Between the top of a robot's lifting column and the hub of its door tool stands an upright, hollow post. It fits a stainless steel socket of 60.3 mm at each end, and the sockets' floors are 314.5 mm apart; the joints are permanent. A 5 mm sensor lead runs up inside. The tool reaches 350 mm sideways from the post, and its tip takes 150 N in any horizontal direction, 220 mm above the lower socket's floor. Tool and payload weigh 11 kg. The post should let the tip give no more than half a millimetre in twist. It stands bare in a paint booth, where it is wiped with solvent. Output is 200 a year.

Stock tube does this job with one saw cut at each end. I take 304 stainless steel, since the post is unpainted, gets wiped with solvent and can be welded to stainless sockets.

The outside is 60 mm, which leaves 0.3 mm of play for the jig to line up both ends. The wall is 2.5 mm. A sideways push of 150 N at 350 mm twists the post with 52.5 N m, and over its length the tip gives about 0.2 mm. A 40 mm tube with the same wall would twist 3.6 times as far and miss the half millimetre. Stress isn't the issue: bending stays below 10 MPa.

The 55 mm bore lets the lead and its plug through. There are no holes or threads, so paint and solvent find no way in along the post.

The part in build123d (millimetres):

```python
"""Rod."""

from build123d import *

def level(points, z):
    return [(x, y, z) for x, y in points]


SLEEVE_Z, SLEEVE_L = 595, 520  # at the bottom of the stroke
CAP_Z = SLEEVE_Z + SLEEVE_L
CAP_H = 87
ROD_D, ROD_WALL, HUB_Z = 60, 2.5, 1557
COLLAR_FLOOR = 4
HUB_SOCKET = 36.5
CUT, LOW = Mode.SUBTRACT, (Align.CENTER, Align.CENTER, Align.MIN)


def post(d, z0, z1, at=((0, 0),), mode=Mode.ADD):
    with Locations(*level(at, z0)):
        Cylinder(d / 2, z1 - z0, align=LOW, mode=mode)


ROD_Z = CAP_Z + CAP_H + COLLAR_FLOOR
ROD_L = HUB_Z - HUB_SOCKET - ROD_Z

with BuildPart() as rod:
    post(ROD_D, 0, ROD_L)
    post(ROD_D - 2 * ROD_WALL, 0, ROD_L, mode=CUT)

result = rod.part
```
